A toy quadcopter's camera and two headlamps look out through one front piece, which sits in the chin of the body. Take the lens axis as datum, with distances behind the front face.

- Camera: body 6.5 x 6.5 x 3 mm, its front 1.3 mm behind the face; lens 4.6 mm across, standing 0.7 mm forward of the body. The view must not be clipped.
- Lamps: 3 mm LEDs, 6.2 mm to either side and 2 mm above the axis, tips 1.8 mm behind the face. Their light must get out, but fingers mustn't reach them.
- Two screw bosses leave 18 mm of width. A circuit board stands 6.9 mm behind the face.
- The lens axis points 10° down. The body's upper half closes level, 4.8 mm above the lens centre, and holds the piece in.
- 200,000 a year, indoor use, frequent bumps into walls.

Because the axis is tilted against the body, this is a separate ABS moulding whose mould opens along the lens axis. Pocket, lens hole and lamp slots then all pull straight.

A barrel of 5.6 mm radius surrounds the lens and is cut off level at the top, where the body closes over it. Wings widen the piece to 17.8 mm, just inside the bosses, and it is 5.8 mm deep, clear of the board. The face is 1.3 mm thick and the walls 1.05 mm, but just under 0.9 mm where the lower corners of the camera's pocket cut into the barrel.

The camera sits in a pocket 6.6 mm square, whose frame surrounds the front half of its body and gives glue a place to hold. The lens passes a 4.7 mm hole and ends 0.6 mm behind the face. Three steps widen the hole to 5.8 mm in front of it, to keep the edge out of the view.

The frame's lower side is left out over its middle 2 mm, right down to the barrel's wall. A closed side would leave a slit 1.6 mm long and 1.5 mm deep but only 0.07 mm wide between the two, and mould steel that thin won't last.

Each lamp shines through two slots 0.5 mm wide. The bar between them is 1.1 mm, enough to fill.

The model, in CadQuery:

```python
"""Nose insert."""

import math
import cadquery as cq

WALL = 1.1
THIN_WALL = 1.05
SEAM_Z = 20.3
LENS_Z, LENS_TILT, BARREL_R, RING_R, RING_W, FUNNEL_R, FUNNEL_STEPS, FACE_T = 15.5, 10, 5.6, 4.2, 0.7, 2.9, 3, 1.3
WING_X, WING_DROP, NOSE_DEPTH, GRILLE_TOP = 8.9, 1.9, 5.8, 2.4
GRILLE_X, GRILLE_W = (5.9, 7.5), 0.5  # bars stout enough to fill
FIT = 0.1
CAMERA_W = 6.5
CAMERA_LENS_D = 4.6
CAMERA_LENS_L = 0.7


def level(z):
    return cq.Workplane("XY", origin=(0, 0, z))


def nose_outline(grow, top, z0, z1, taper=0):
    """The barrel and the two grille wings, drawn at z0 along the lens axis, with sides that lean in by taper."""
    barrel = level(z0).circle(BARREL_R + grow).extrude(z1 - z0, taper=taper)
    wings = (
        level(z0)
        .center(0, (top - WING_DROP - grow) / 2)
        .rect(2 * (WING_X + grow), top + WING_DROP + grow)
        .extrude(z1 - z0, taper=taper)
    )
    return barrel.union(wings)


def nose_room():
    return nose_outline(-THIN_WALL, 8, -NOSE_DEPTH, -FACE_T, 0.5)


def camera_holder():
    side = CAMERA_W + 2 * (FIT + WALL)
    return (
        level(-FACE_T)
        .rect(side, side)
        .extrude(-1.5)
        .intersect(nose_outline(-THIN_WALL / 2, 8, -FACE_T, -FACE_T - 1.5))
        # open below, where a slit along the barrel would be too thin for mould steel
        .cut(level(-FACE_T).center(0, -BARREL_R / 2).rect(2, BARREL_R).extrude(-1.5))
    )


def camera_pocket():
    side = CAMERA_W + 2 * FIT
    return level(-NOSE_DEPTH).rect(side, side).extrude(NOSE_DEPTH - FACE_T, taper=0.6)


def nose_crop():
    """All that lies above the seam, in the frame of the nose insert."""
    return (
        cq.Workplane("XY")
        .box(40, 20, 40)
        .translate((0, SEAM_Z - 0.05 - LENS_Z + 10, 0))
        .rotate((0, 0, 0), (1, 0, 0), -LENS_TILT)
    )


def grille():
    bottom = -WING_DROP - 1
    y = (bottom + GRILLE_TOP) / 2
    return (
        level(-FACE_T - 0.3)
        .pushPoints([(side * x, y) for x in GRILLE_X for side in (1, -1)])
        .rect(GRILLE_W, GRILLE_TOP - bottom)
        .extrude(FACE_T + 0.3 + 1)
    )


def make_nose_insert():
    """Built with the lens axis along z, and its face on z = 0."""
    nose = (
        nose_outline(0, 8, -NOSE_DEPTH, 0, 0.5)
        .cut(nose_room())
        .union(camera_holder())  # pocket of the camera
        .cut(camera_pocket())
        .cut(nose_crop())
        .cut(grille())
        .cut(level(0).circle(RING_R).circle(RING_R - RING_W).extrude(-0.4))
    )
    for k in range(FUNNEL_STEPS):
        radius = FUNNEL_R - k * (FUNNEL_R - CAMERA_LENS_D / 2) / FUNNEL_STEPS
        depth = (k + 1) * (FACE_T - CAMERA_LENS_L) / FUNNEL_STEPS
        nose = nose.cut(level(0).circle(radius).extrude(-depth))
    return nose.cut(level(0).circle((CAMERA_LENS_D + FIT) / 2).extrude(-FACE_T))


result = make_nose_insert()
```
